A touch display needs a frame on the front of a laboratory instrument, 150 a year, wiped with 70% ethanol and tapped with a few newtons. Behind it lies a 4 mm light guide, 192 x 181 mm with 19 mm corners, whose edge must glow past the frame; from the guide's centre and front face, tapping screws of 2.9 mm come forward 5.5 mm at x ±78, y -58 and 54, and cables pass through ways 7 x 14 mm at x ±78, y 73. The display is 174 x 136 x 6 mm, centred at y 14.5, with a computer of 110 x 90 x 6 mm on its back that needs air, and it is glued to a metal face 183 x 172 x 3 mm with 14.5 mm corners, which must end up flush in the frame.

The depth adds up from the neighbours: 6 mm for the computer, 6 for the display and 3 for the face make 15 mm. The frame is printed in PA12 and painted, as a mould wouldn't pay at 150 a year.

Outside it is 194 x 183 mm with 20 mm corners, 1 mm beyond the light guide all round, so the glow shows from behind the edge and not as a bright line. The front edge has a 2 mm chamfer.

Inside a 5 mm rim the face drops 3 mm deep onto a ledge 2.5 mm wide, where it is glued, with 0.5 mm of play round it. Below that, the display rests on a 6 mm floor. Its square upper corners would hit the cavity's round ones, so a pocket of 175 x 137 mm clears them.

An opening of 120 x 167 mm in the floor takes the computer and lets air past it. The screws bite into 2.3 mm holes from behind, so none shows at the front.

The model, in build123d:

```python
"""Bezel."""

from build123d import *

WALL = 3
CABLE_WAY, CABLE_WAY_X, CABLE_WAY_Z = (7, 14), 78, 514  # for the cables to the screen
HALO_WINDOW = (146, 167)
BEZEL, BEZEL_Z, BEZEL_R, BEZEL_RIM = (194, 183, 15), 441, 20, 5
SCREEN_Z = 455.5
DISPLAY = (174, 136, 6)
COMPUTER = (110, 90, 6)
BEZEL_FLOOR = 6
ON = (Align.CENTER, Align.CENTER, Align.MIN)
CUT = Mode.SUBTRACT


def both(x, others):
    return [(s * x, v) for s in (-1, 1) for v in others]


BEZEL_POSTS = both(78, (383, 495))


def holes(places, d, top, bottom):
    """Cuts a round hole at each place, between two heights on its axis."""
    with Locations(*places), Locations((0, 0, bottom)):
        Cylinder(d / 2, top - bottom, align=ON, mode=CUT)


def rounded(w, h, r, places=((0, 0),)):
    with BuildSketch() as sketch, Locations(*places):
        RectangleRounded(w, h, r)
    return sketch.sketch


def pad(sketch, start, end, plane=Plane.XY, mode=Mode.ADD, taper=0):
    """Extrudes a sketch between two offsets of a plane."""
    with BuildSketch(plane.offset(start)) as placed:
        add(sketch)
    extrude(placed.sketch, end - start, taper=taper, mode=mode)


def cable_ways(z=0):
    return rounded(*CABLE_WAY, 2, both(CABLE_WAY_X, [CABLE_WAY_Z - z]))


def bezel_plan(inset):
    return rounded(BEZEL[0] - 2 * inset, BEZEL[1] - 2 * inset, BEZEL_R - inset)


with BuildPart() as part:
    pad(bezel_plan(0), 0, BEZEL[2])
    chamfer(part.edges().group_by(Axis.Z)[-1], 2)
    pad(bezel_plan(BEZEL_RIM), BEZEL[2] - WALL, BEZEL[2], mode=CUT)
    pad(bezel_plan(BEZEL_RIM + 2.5), BEZEL_FLOOR, BEZEL[2], mode=CUT)
    pad(rounded(DISPLAY[0] + 1, DISPLAY[1] + 1, 1, [(0, SCREEN_Z - BEZEL_Z)]), BEZEL_FLOOR, BEZEL[2] - WALL, mode=CUT)  # the display lies on the floor
    pad(rounded(COMPUTER[0] + 10, HALO_WINDOW[1], 6), 0, BEZEL_FLOOR, mode=CUT)  # room and air for its computer
    pad(cable_ways(BEZEL_Z), 0, BEZEL_FLOOR, mode=CUT)
    holes([(x, z - BEZEL_Z) for x, z in BEZEL_POSTS], 2.3, BEZEL_FLOOR, 0)

result = part.part
```
